This housing swings ±130 degrees in a robot's fork and holds the motor and gear that turn the tool. From the wrist centre (y along the swing axis, x towards the tool, mm), the fork's arms stand at y = ±37.5 and its cross wall at x = −83; the swing gear's fixed 52 mm body ends at y = 31, with a 52 × 62 × 5 lip seal running on it, and its 42 mm output ends at y = 28, with eight M3 threads on a 32 mm circle. A 40 × 52 × 7 ball bearing, sealed on both sides, has its outer face at y = −36; the motor's cable and the earth lead come in through its bore. The tool gear seats at x = 50 with a 56 mm pilot, 4 mm long, a 66 mm square flange and M4 screws at (±28.5, ±21.5) and (±21.5, ±28.5); its 40 mm square motor reaches back to x = −46, with a socket 26.5 mm off its axis. The swing drive gives up to 23 N m, the body needs an earth screw, splashes occur, and the yearly need is 300.

A closed housing with a motor room and three precise seats calls for a cored casting: A356, sand cast and heat treated, with 1 degree of draft and 2 mm of stock on the machined faces.

- A drum 84 mm across and 72 mm wide leaves 1.5 mm to each fork arm.
- The tail ends at x = −60 and is 54 mm high. Its corners stay within √(60² + 27²) = 66 mm of the swing axis, clear of the wall at 83.
- Walls round the motor are about 5 mm. The bearing's shoulder is thinner: 1 mm beside the motor room, where a core that lies 1 mm off breaks it open, and 2.5 mm above and below the room. Those two arcs are enough to stop the bearing, as the swing gear's own bearing takes the thrust.
- The motor enters through the 56 mm front bore, so the rear stays closed.
- Eight M3 screws grip the swing output through a 4 mm floor, from inside: 8 × 2.5 kN × 0.15 × 16 mm = 48 N m, against 23.
- The bearing seat is 0.01 mm under the bearing, for a light press.
- The M4 earth boss is reached through the front bore. Two 3 mm marks serve for setting zero.

The part in build123d (millimetres):

```python
"""Wrist body."""

import math
from functools import cache
from typing import NamedTuple
from build123d import *

DRAFT = 1  # degrees
WALL = 6
STOCK = 2  # on faces that are machined
LEAD = 0.5  # lead-in chamfer of seats and spigots
FIT = 0.02  # a seat is so much wider than the pilot that slides into it
PRESS = 0.01  # interference of a thin section bearing in its seat; it takes 0.007 of a C3 clearance of 0.015 or more
PITCH = {3: 0.5, 4: 0.7, 5: 0.8, 6: 1, 8: 1.25, 10: 1.5}
CLEAR = {3: 3.4, 4: 4.5, 5: 5.5, 6: 6.6}
SINK = {3: 6.5, 4: 8, 5: 9.5}  # counterbores for socket heads
MARK = (3, 2.5)  # one such hole on each side of a joint: a two-pin gauge drops into both at the joint's zero
EARTH_BOSS, EARTH_THREAD = (11, 13), 7.5  # each link has a bare earth point with an M4 screw of its own
J5_MARKS, J6_MARK = (31, 40.5), 45  # y on wrist and fork, and x on the wrist's block
J5_OUTPUT_Y = 28
J5_GRIP = 4
WRIST_R, WRIST_HALF, BLOCK, BLOCK_CHAMFER, BLOCK_X = 42, 36, 33, 5, 50
TAIL_X, TAIL_HIGH = -60, 27  # holds the J6 motor
WRIST_EARTH_AT, WRIST_EARTH_FACE = (-47.5, -16, -16), 10  # behind that motor, in reach through the front bore
J5_SEAL = (52, 62, 5)  # a slim section
J6_PILOT, J6_PILOT_L = 56, 4
J6_SCREWS = [(s * u, t * v) for u, v in ((28.5, 21.5), (21.5, 28.5)) for s in (1, -1) for t in (1, -1)]


class Reducer(NamedTuple):
    """A strain wave unit on its own crossed roller bearing. Its flange seats on z = 0, its output looks up."""
    title: str
    od: float
    flange: float
    pcd: float
    count: int
    screw: int
    body: float
    depth: float
    out_z: float
    length: float
    bore: float
    shaft: float
    out_d: float
    out_pcd: float
    out_count: int
    out_screw: int
    in_d: float
    in_pcd: float
    in_screw: int
    grams: tuple

    @property
    def low(self):
        return self.out_z + 1 - self.length


FLAT_17 = Reducer("strain wave reducer, flat unit 17, 50 to 1, 11 N m, shaft 8", 67, 4, 60, 8, 3, 52, 5, 15, 34, 0, 8, 42, 32, 8, 3, 0, 0, 0, (225, 103, 12))


class Motor(NamedTuple):
    """An AC servo motor with brake and encoder. Its flange face is z = 0, its shaft looks up."""
    title: str
    frame: float
    flange: float
    pilot: float
    pcd: float
    count: int
    screw: int
    shaft: float
    shaft_l: float
    key: tuple  # width, height over the shaft
    lengths: tuple  # stator, brake, encoder
    cap: float
    plug: float  # how far its sockets stand out from the axis
    grams: tuple  # stator, rotor, brake, encoder


MOTOR_100 = Motor("AC servo motor 40 mm, 100 W, 220 V, 0.32 N m, 24 V brake, absolute encoder, swivelling twin socket, shaft with oil seal", 40, 6, 30, 46, 2, 4, 8, 25, (3, 1.2), (48, 26, 18), 34, 26.5, (290, 90, 130, 40))
WRIST_BEARING = (40, 52, 7)
TO_FAR, TO_NEAR, TO_FRONT, OVER = Rot(-90, 0, 0), Rot(90, 0, 0), Plane.YZ.location, Rot(180, 0, 0)
TAN = math.tan(math.radians(DRAFT))


def polar(r, degrees):
    return r * math.cos(math.radians(degrees)), r * math.sin(math.radians(degrees))


def ring(d, count, start=0):
    return [polar(d / 2, start + 360 * k / count) for k in range(count)]


def on(frame, spots, z=0, under=False):
    """Places on a frame's plane; each looks up, or down if under."""
    return [frame * Pos(u, v, z) * (OVER if under else Pos()) for u, v in spots]


def beside(y, spots):
    """Places (x, z) on a face that looks away from the middle plane."""
    return [Pos(x, y, z) * (TO_FAR if y > 0 else TO_NEAR) for x, z in spots]


def wrapped(circles, grow=0):
    """The face inside a band laid anticlockwise round circles (x, y, r); a negative r is a hollow."""
    circles = [(Vector(x, y), r + grow) for x, y, r in circles]
    runs = []
    for (a, ra), (b, rb) in zip(circles, circles[1:] + circles[:1]):
        normal = (b - a).normalized().rotate(Axis.Z, -math.degrees(math.acos((ra - rb) / (b - a).length)))
        runs.append((a + normal * ra, b + normal * rb))
    edges = []
    for before, run in zip(runs[-1:] + runs, runs):
        if (run[0] - before[1]).length > 1e-6:
            edges.append(Edge.make_tangent_arc(before[1], before[1] - before[0], run[0]))
        edges.append(Edge.make_line(*run))
    return Face(Wire(edges))


def rounded(corners, grow=0):
    """The face inside corners (x, y) or (x, y, radius), anticlockwise, moved out by grow."""
    circles = []
    for before, here, after in zip(corners[-1:] + corners, corners, corners[1:] + corners[:1]):
        p, r = Vector(here[:2]), here[2] if len(here) > 2 else 0
        a, b = (p - Vector(before[:2])).normalized(), (Vector(after[:2]) - p).normalized()
        side, mitre = math.copysign(1, a.cross(b).Z), (a + b).cross(Vector(0, 0, 1)) / (1 + a.dot(b))
        r = side * max(r + side * grow, 2) if r else 0
        circles.append((*tuple(p + mitre * (grow - r))[:2], r))
    return wrapped(circles)


def oblong(u0, u1, v0, v1, r=0):
    return [(u1, v0, r), (u1, v1, r), (u0, v1, r), (u0, v0, r)]


def slab(face, frame, z0, z1):
    return Solid.extrude(face.moved(frame * Pos(0, 0, z0)), Plane(frame).z_dir * (z1 - z0))


def drawn(shape, half):
    """A side outline shape(grow), drawn to both sides of the parting with draft."""
    with BuildPart() as part:
        for y in (half, -half):
            loft([shape(half * TAN).moved(TO_NEAR), shape(0).moved(Pos(0, y, 0) * TO_NEAR)], ruled=True)
    return part.part


def round_bar(frame, d, z0, z1):
    return Solid.make_cylinder(d / 2, abs(z1 - z0)).moved(frame * Pos(0, 0, min(z0, z1)))


def turned(profile):
    """A section of points (r, z), turned about z."""
    with BuildPart() as part:
        with BuildSketch(Plane.XZ):
            Polygon(*profile, align=None)
        revolve(axis=Axis.Z)
    return part.part


class Holes(NamedTuple):
    """kind: drill and ream go through; pin is reamed and blind; sink has a flat floor; seat is a fitted bore with a lead-in; tap is blind, nut goes through."""
    kind: str
    spots: list
    d: float
    depth: float
    above: float = 0  # what is cut away over the mouth


def pilot_depth(holes):
    return holes.depth + (1 if holes.kind == "pin" else 3 * PITCH[holes.d])


def marks(*spots):
    return Holes("sink", list(spots), *MARK, 1)


def earth_holes(spot, face=EARTH_BOSS[0] + 1):
    return {"earth face": Holes("sink", [spot], face, 0, STOCK + 1), "earth thread": Holes("tap", [spot], 4, EARTH_THREAD)}


def cut(groups):
    """Cuts groups of holes in the piece that is being built."""
    for holes in (holes for holes in groups.values() if holes.spots):
        r, deep, up = holes.d / 2, holes.depth, holes.above
        wall = [(r, -deep), (r, up)]
        if holes.kind == "seat":
            wall = [(r, -deep), (r, -LEAD), (r + LEAD, 0)]
        if holes.kind in ("tap", "pin"):
            core = r - (0.1 if holes.kind == "pin" else PITCH[holes.d] / 2)
            wall = [(core, -pilot_depth(holes)), (core, -deep), *wall]
        tool = turned([(0, wall[0][1]), *wall, (0, wall[-1][1])])
        add([tool.moved(spot) for spot in holes.spots], mode=Mode.SUBTRACT)


J6_UNIT = Pos(BLOCK_X, 0, 0) * TO_FRONT
WRIST_EARTH = Pos(*WRIST_EARTH_AT) * TO_FRONT * Rot(0, 0, 112)
MOTOR_ROOM = MOTOR_100.frame / 2 + 1.5
J5_HEADS = [Pos(x, J5_OUTPUT_Y - J5_GRIP, z) * TO_NEAR for x, z in ring(FLAT_17.out_pcd, FLAT_17.out_count)]
WRIST_HOLES = {
    "seal seat": Holes("seat", beside(WRIST_HALF, [(0, 0)]), J5_SEAL[1], J5_SEAL[2] + 1.5),
    "output pilot": Holes("seat", beside(WRIST_HALF - J5_SEAL[2] - 1.5, [(0, 0)]), FLAT_17.out_d + FIT, WRIST_HALF - J5_SEAL[2] - 1.5 - J5_OUTPUT_Y),
    "output screw holes": Holes("drill", beside(J5_OUTPUT_Y, ring(FLAT_17.out_pcd, FLAT_17.out_count)), CLEAR[3], J5_GRIP),
    "output screw recesses": Holes("sink", J5_HEADS, SINK[3], 0, 4),
    "bearing seat": Holes("seat", beside(-WRIST_HALF, [(0, 0)]), WRIST_BEARING[1] - PRESS, WRIST_BEARING[2]),
    "J6 pilot": Holes("seat", [J6_UNIT], J6_PILOT + FIT, J6_PILOT_L + 11),
    "J6 threads": Holes("tap", on(J6_UNIT, J6_SCREWS), 4, 10),
    **earth_holes(WRIST_EARTH, WRIST_EARTH_FACE),
    "zero marks": marks(Pos(0, J5_MARKS[0], WRIST_R + 0.1), Pos(J6_MARK, 0, BLOCK + 0.5))}


@cache
def wrist_skin():
    front = BLOCK_X + STOCK
    side = [(TAIL_X, -TAIL_HIGH, 6), (0, -TAIL_HIGH), (2, 1 - WRIST_R), (BLOCK_X - 14, -BLOCK, 20), (front, -BLOCK), (front, BLOCK), (BLOCK_X - 14, BLOCK, 20), (2, WRIST_R - 1), (0, TAIL_HIGH), (TAIL_X, TAIL_HIGH, 6)]
    with BuildPart() as skin:
        add(drawn(lambda grow: rounded(side, grow), BLOCK))
        loft([rounded(ring(2 * (2 * BLOCK - BLOCK_CHAMFER + grow), 4)).moved(Pos(x, 0, 0) * TO_FRONT) for x, grow in ((TAIL_X - 5, 20), (0, 20), (BLOCK_X - 14, 0), (front + 5, 0))], ruled=True, mode=Mode.INTERSECT)
        add(drawn(lambda grow: Face(Wire.make_circle(WRIST_R + grow)), WRIST_HALF + STOCK))
    return skin.part


@cache
def wrist_room():
    with BuildPart() as room:
        add(slab(rounded(oblong(-MOTOR_100.plug - 1.5, MOTOR_ROOM, -MOTOR_ROOM, MOTOR_ROOM, 3)), TO_FRONT, TAIL_X + 5, BLOCK_X - 14))
        add(round_bar(TO_FRONT, J6_PILOT - 2 * STOCK, BLOCK_X - 15, BLOCK_X + 8))
        add(round_bar(TO_NEAR, WRIST_BEARING[1] - 5, 0, WRIST_HALF + 8))
        add([round_bar(TO_FAR, J5_SEAL[1] - 2 * STOCK, WRIST_HALF - J5_SEAL[2], WRIST_HALF + 8), round_bar(TO_FAR, 2 * (WRIST_R - WALL + 1), -MOTOR_100.plug, MOTOR_ROOM - 1)])
        add(slab(rounded(oblong(0, MOTOR_100.plug + 1.5, -MOTOR_ROOM, MOTOR_ROOM, 3)), TO_FRONT, TAIL_X + 5, -J5_SEAL[1] / 2 - 3))
        x, y, z = WRIST_EARTH_AT
        add([slab(wrapped([(y, z, EARTH_BOSS[0] / 2), (y, z - WALL, EARTH_BOSS[0] / 2)]), TO_FRONT, TAIL_X, x - 0.5), round_bar(WRIST_EARTH, WRIST_EARTH_FACE - 0.5, -1, STOCK)], mode=Mode.SUBTRACT)
    return room.part


with BuildPart() as wrist:
    add(wrist_skin())
    add(wrist_room(), mode=Mode.SUBTRACT)
    add(slab(rounded(oblong(2 * TAIL_X, BLOCK_X, -WRIST_HALF, WRIST_HALF)), Pos(), -2 * WRIST_R, 2 * WRIST_R), mode=Mode.INTERSECT)
    cut(WRIST_HOLES)

result = wrist.part
```
